- Rests on the side of the nose and carries half the weight of a pair of glasses, up to 0.1 N, all day.
- It is pushed onto a flat metal paddle and must neither spin nor peel off. An optician can pull it off and fit a new one.
- Datum: the free end of the paddle, on its centre. The paddle is 0.32 mm thick, 1.57 mm wide and 4.2 mm long, with a 0.8 mm hole centred 0.9 mm from the datum. Beyond 4.2 mm it blends into 0.8 mm round wire.
- One pad for left and right.
- Should hardly show against the skin; sweat and skin oil, −20 to 55 °C.
- 80,000 a year.

Soft on the nose but firm on the paddle: a clear, firm TPU does both. The pad is an oval of 12 × 6 mm, domed 1.2 mm toward the skin. That is 57 mm², so 0.1 N spreads to under 2 kPa. It is symmetric about its length, which makes one mould serve both sides.

A low boss on the back holds a closed sheath. Its passage narrows to 1.47 × 0.26 mm, less than the paddle both ways, so it grips, and it flares at the mouth to lead the paddle in. Because the sheath is closed all round, the pad cannot peel.

Below the sheath, a window shows the end of the paddle. There a pip, 0.7 mm across and 0.4 mm high, has a ramp toward the sheath and a square side away from it. The paddle rides up the ramp, and its hole drops over the pip. The window also lets the mould's core form the pip.

CAD program (CadQuery, mm):

```python
"""Nose pad.

The origin is the middle of the oval. The paddle's free end, the brief's datum, lies at x = POCKET_X;
x runs along the paddle toward its wire, and y toward the skin.
"""

import cadquery as cq

FLAT_T = 0.4
ARM_D = 0.8
PAD_L, PAD_FACE, PAD_BACK = 12, 1.2, 0.4
PAD_W = 6
BOSS_X, BOSS_L, BOSS_W, BOSS_H = 3.2, 5, 3.2, 1
POCKET_X, POCKET_W, SHEATH_FROM, SHEATH_TO = 0.8, 1.6, 2.4, 5
SHEATH = [(SHEATH_FROM, 1.47, 0.26), (4.6, 1.5, 0.3), (SHEATH_TO, 1.7, 0.45), (6, 4, 0.8)]  # (x, width, gap)
CATCH_AT = 0.9
PIP_D, PIP_H = 0.7, 0.4  # the paddle rides up the pip's ramp, and its hole catches on the square side


def dome(length, width, height):
    """Half an ellipsoid that stands on the XZ plane, toward +y."""
    plane = cq.Plane(origin=(0, 0, 0), xDir=(0, 0, -1), normal=(0, 1, 0))
    half = cq.Workplane(plane).sphere(1, angle1=0).val()
    stretch = cq.Matrix([[length / 2, 0, 0, 0], [0, height, 0, 0], [0, 0, width / 2, 0]])
    return cq.Workplane(obj=half.transformGeometry(stretch))


def sheath():
    """The way of the paddle through the pad's boss."""
    sections = [
        cq.Workplane("YZ", origin=(x, 0, 0)).rect(gap, width).val()
        for x, width, gap in SHEATH
    ]
    return cq.Workplane(obj=cq.Solid.makeLoft(sections, True))


floor = FLAT_T * ARM_D / 2
ramp = (
    cq.Workplane("XZ")
    .polyline([(-PIP_D, 1.6 * PIP_H), (PIP_D, -0.4 * PIP_H), (PIP_D, 1.6 * PIP_H)])
    .close()
    .extrude(PIP_D, both=True)
)
pip = (
    cq.Workplane("XY")
    .circle(PIP_D / 2)
    .extrude(PIP_H)
    .cut(ramp)
    .rotate((0, 0, 0), (1, 0, 0), 90)
    .translate((POCKET_X + CATCH_AT, floor, 0))
)

boss_end = cq.Workplane("YZ", origin=(SHEATH_TO, 0, 0)).rect(2 * BOSS_W, 2 * BOSS_W).extrude(BOSS_L)
boss = (
    dome(BOSS_L, BOSS_W, BOSS_H)
    .rotate((0, 0, 0), (1, 0, 0), 180)
    .translate((BOSS_X, 0, 0))
    .cut(boss_end)
)

# the paddle's end shows in a window below the sheath
pocket = (
    cq.Workplane("XZ", origin=(POCKET_X, floor, 0))
    .rect(SHEATH_FROM - POCKET_X, POCKET_W, centered=(False, True))
    .extrude(2 * BOSS_H)
)

pad = (
    boss
    .union(dome(PAD_L, PAD_W, PAD_FACE))
    .union(dome(PAD_L, PAD_W, PAD_BACK).rotate((0, 0, 0), (1, 0, 0), 180))
    .cut(sheath())
    .cut(pocket)
    .union(pip)
)

result = pad
```
